Please design the roof over the electronics of a small racing quadcopter. Origin at the frame's centre, X forward, Y left.

It rests on four posts, 5 mm across, at ±20.5, ±20.5, tapped M3; the screw heads are 5.7 mm across. Two upright camera plates, 1.5 mm thick, are centred on y = ±14.75. Each pushes up two tabs, 4.4 mm long and 1.5 mm high, centred on x = 16.2 and 26.3. They must fit without play and stand at most 0.3 mm proud. The camera between them pivots at x = 25.3 and needs open space ahead.

An action camera or transmitter is held on top by a 20 mm strap running across the frame. An antenna socket with a 1/4-36 thread (6.35 mm) goes at the rear, clear of the boards, which end at x = -18 and need air.

In an upside-down landing this piece is at the bottom. It must be light, cheap and insulating; 2,000 a year.

An upside-down landing should go into the posts, so the roof mainly spans between them. I use 1.5 mm phenolic laminate, which is light and insulating and puts the tabs level with the top.

Ears of 3.5 mm radius sit over the posts. Two noses enclose the front tab slots, and a 13 mm radius hollow between them opens the space ahead of the camera. At the rear the outline draws in to a tail, whose 6.5 mm hole takes the antenna socket, centred 8 mm behind the boards.

The tab slots are 5.4 x 1.6 mm with round ends, in which the tabs' corners wedge. Their lead-ins are underneath, where the tabs enter, so the plate is routed with that side up.

Two strap slots, 22 x 2.2 mm, lie 28 mm apart. The hollow sides leave only 1.3 mm of sheet outside them at the middle, which is the weak spot and needs a pull test. Three angular vents along the middle let air to the boards and save weight.

The model, in build123d:

```python
"""Top plate. The cage's roof, with three angular vents over the boards."""

import math
from build123d import *

CAGE_T = 1.5  # top and camera plates
M3_HOLE = 3.2  # ISO 273, fine
LEAD_IN = 0.3  # on the tab slots, where the tabs enter
POST_PITCH = 41
CAMERA_WIDTH = 28  # full-size FPV camera
EAR_R = 3.5
NOSE_X, NOSE_Y, NOSE_R = 28.8, 14.3, 2.5
TOP_SIDE_R = 28
TOP_FRONT_R = 13
TAIL_X, TAIL_R = -26.5, 5
ANTENNA_X, ANTENNA_HOLE = -26, 6.5  # for an SMA or RP-SMA bulkhead socket, 1/4-36 UNS
STRAP_SLOT_L, STRAP_SLOT_W, STRAP_SLOT_PITCH = 22, 2.2, 28  # for a 20 mm strap
VENT_PITCH = 14.7
VENT_R = 0.8  # the corners that the cutter leaves
VENT_TIP_R = 0.3
END_VENT_HALF = [(0.8, 0), (5.3, 4.6), (3.2, 6.8), (-3.8, 6.8), (-5.5, 4.8), (-4, 3), (-1.2, 3), (-4.7, 0)]
MIDDLE_VENT = [(4.9, 4.3), (2.4, 6.6), (-1.9, 2.5), (-4.2, 4.6), (-5.7, 3), (-1.8, -1.4), (1.5, 1.2),
               (1.5, -2.7), (-4, -2.7), (-5.7, -4.7), (-3.8, -6.6), (2.4, -6.6), (4.9, -4.8)]
CAMERA_FRONT_X = 28.5
CAMERA_HEAD_X = 14
TAB_W = 4.4
TAB_PLAY = 0.1  # across a slot's flanks, for the sheet's tolerance
TAB_SLOT_L, TAB_SLOT_W = 5.4, CAGE_T + TAB_PLAY
POST_XY = POST_PITCH / 2
CAMERA_PLATE_Y = (CAMERA_WIDTH + CAGE_T) / 2
REAR_TAB_X = CAMERA_HEAD_X + TAB_W / 2
FRONT_TAB_X = CAMERA_FRONT_X - TAB_W / 2


def hollow(a, b, radius):
    """The concave arc of that radius that blends arc a into arc b. An arc is (x, y, r), with r negative if it is concave."""
    start, span = Vector(a[:2]), Vector(b[:2]) - Vector(a[:2])
    to_a, to_b = a[2] + radius, b[2] + radius
    along = (to_a**2 - to_b**2 + span.length**2) / (2 * span.length)
    aside = math.copysign(math.sqrt(to_a**2 - along**2), to_a * to_b)
    centre = start + span.normalized() * along + span.normalized().rotate(Axis.Z, -90) * aside
    return centre.X, centre.Y, -radius


def tangent_outline(arcs):
    """The face inside a counter-clockwise chain of arcs; those that don't touch are joined by their common tangent."""
    ends = []
    for a, b in zip(arcs, arcs[1:] + arcs[:1]):
        span = Vector(b[:2]) - Vector(a[:2])
        lean = round((a[2] - b[2]) / span.length, 9)
        outward = span.normalized().rotate(Axis.Z, -math.degrees(math.acos(lean)))
        ends.append((Vector(a[:2]) + outward * a[2], Vector(b[:2]) + outward * b[2], outward.rotate(Axis.Z, 90)))
    with BuildSketch() as face:
        with BuildLine():
            for (_, arrive, heading), (leave, onward, _) in zip(ends[-1:] + ends, ends):
                TangentArc(arrive, leave, tangent=heading)
                if (onward - leave).length > 0.001:
                    Line(leave, onward)
        make_face()
    return face.sketch


def mirrored(arc):
    return arc[0], -arc[1], arc[2]


def plate_outline(front_r, side_r, rear):
    """The plate's outline: two noses round the camera's recess, and an ear at each post."""
    nose, front_ear, rear_ear = (NOSE_X, NOSE_Y, NOSE_R), (POST_XY, POST_XY, EAR_R), (-POST_XY, POST_XY, EAR_R)
    left = [nose, front_ear, hollow(front_ear, rear_ear, side_r), rear_ear]
    return tangent_outline([hollow(mirrored(nose), nose, front_r), *left, rear, *map(mirrored, left[::-1])])


def vent(corners):
    """An angular window through counter-clockwise corners; the tips that stand into it are barely rounded."""
    points = [Vector(corner) for corner in corners]
    radii = [VENT_R if (b - a).cross(c - b).Z > 0 else VENT_TIP_R for a, b, c in zip(points[-1:] + points, points, points[1:] + points[:1])]
    with BuildSketch() as window:
        Polygon(*corners, align=None)
        for point, radius in zip(points, radii):
            fillet(window.vertices().sort_by_distance(point)[0], radius)
    return window.sketch


outline = plate_outline(TOP_FRONT_R, TOP_SIDE_R, (TAIL_X, 0, TAIL_R))
end_vent = vent(END_VENT_HALF + [(x, -y) for x, y in END_VENT_HALF[-2:0:-1]])
with BuildPart() as plate:
    extrude(outline, amount=CAGE_T, dir=(0, 0, 1))
    with BuildSketch():
        add(vent(MIDDLE_VENT))
        with GridLocations(2 * VENT_PITCH, 0, 2, 1):
            add(end_vent)
    extrude(amount=CAGE_T, mode=Mode.SUBTRACT)
    with BuildSketch():
        with GridLocations(0, STRAP_SLOT_PITCH, 1, 2):
            SlotOverall(STRAP_SLOT_L, STRAP_SLOT_W)
    extrude(amount=CAGE_T, mode=Mode.SUBTRACT)
    with BuildSketch():
        with Locations((REAR_TAB_X, 0), (FRONT_TAB_X, 0)), GridLocations(0, 2 * CAMERA_PLATE_Y, 1, 2):
            SlotOverall(TAB_SLOT_L, TAB_SLOT_W)
    extrude(amount=CAGE_T, mode=Mode.SUBTRACT)
    chamfer(plate.edges(Select.LAST).group_by(Axis.Z)[0], LEAD_IN)
    with GridLocations(POST_PITCH, POST_PITCH, 2, 2):
        Hole(M3_HOLE / 2)
    with Locations((ANTENNA_X, 0)):
        Hole(ANTENNA_HOLE / 2)

result = plate.part
```
